Two of these hold a 10.5 kg battery down in an indoor robot and carry its computer, so 600 are needed a year. The battery is 180 mm wide and stands 30 mm proud of the chassis plate, whose top is the datum; it sits in an opening that reaches 108 mm to each side of its centreline. Other units stand from 139 mm outward. A foam pad 6 mm thick lies between and should be squeezed to 4. The computer, 0.65 kg, sits on top with holes for M3 screws 55 mm to each side. Over a sill the battery may jump with three times its weight, about 155 N on each part. Both parts must lift out together with the computer.

A hat-shaped bracket does both jobs: its crown presses the pad and is the computer's seat. Inside it is 182 wide, 1 mm clear of the battery on each side, and 34 high, which squeezes the pad to 4 mm.

I laser-cut it from 3 mm S355 and bend it, feet first, then the crown, with 6 mm inside radii. At 40 mm wide the crown's section modulus is 40 x 3² / 6 = 60 mm³. 155 N spread over the span of 185 mm gives 3.6 N m, or 60 MPa. The 3 mm also holds six turns of M3 thread for the computer.

The feet end 135 mm from the centreline, short of the units beside them. Each has one 6 mm hole at 126 mm for an M5 screw, with room to shift the strap. Four screws free both straps, with the computer still on them.

CAD program (CadQuery, mm):

```python
"""Battery strap."""

import cadquery as cq

SIDES = (1, -1)  # left, right


def both(*points):
    """The points on the left, then their mirror images on the right."""
    return [(side * x, y) for side in SIDES for x, y in points]


CHASSIS_Z = 155
CHASSIS_T = 5
CHASSIS_TOP = CHASSIS_Z + CHASSIS_T
KEEL_Z = 46
KEEL_T = 4
BATTERY_W = 180
BATTERY_H = 140
BATTERY_TOP = KEEL_Z + KEEL_T + BATTERY_H
STRAP_W = 40
STRAP_T = 3
STRAP_BEND_R = 6
STRAP_SCREW_X = 126
STRAP_PAD = 4
COMPUTER_Z = BATTERY_TOP + STRAP_PAD + STRAP_T
COMPUTER_SCREW_X = 55


def at_corners(*corners):
    """Picks the edges that run through these (x, z) corners, left and right."""
    return lambda edge: any(
        abs(abs(edge.Center().x) - x) < 0.01 and abs(edge.Center().z - z) < 0.01 for x, z in corners
    )


def hat(inside, high, over, thick, width, bend_r):
    """A bent sheet bracket with two feet on z = 0. The inside radius is bend_r."""
    inner = inside / 2
    outer = inner + thick
    half = [(over / 2, thick), (outer, thick), (outer, high)]
    under = [(inner, high - thick), (inner, 0), (over / 2, 0)]
    points = half + [(-x, z) for x, z in half[::-1]] + [(-x, z) for x, z in under[::-1]] + under
    return (
        cq.Workplane("XZ")
        .polyline(points)
        .close()
        .extrude(width / 2, both=True)
        .edges("|Y")
        .filter(at_corners((outer, thick), (inner, high - thick)))
        .fillet(bend_r)
        .edges("|Y")
        .filter(at_corners((inner, 0), (outer, high)))
        .fillet(bend_r + thick)
    )


result = (
    hat(BATTERY_W + 2, COMPUTER_Z - CHASSIS_TOP, 2 * STRAP_SCREW_X + 18, STRAP_T, STRAP_W, STRAP_BEND_R)
    .copyWorkplane(cq.Workplane("XY"))
    .pushPoints(both((STRAP_SCREW_X, 0)))
    .circle(6 / 2)
    .cutBlind(STRAP_T)
    .copyWorkplane(cq.Workplane("XY"))
    .pushPoints(both((COMPUTER_SCREW_X, 0)))
    .circle(3 / 2)
    .cutBlind(COMPUTER_Z)
)
```
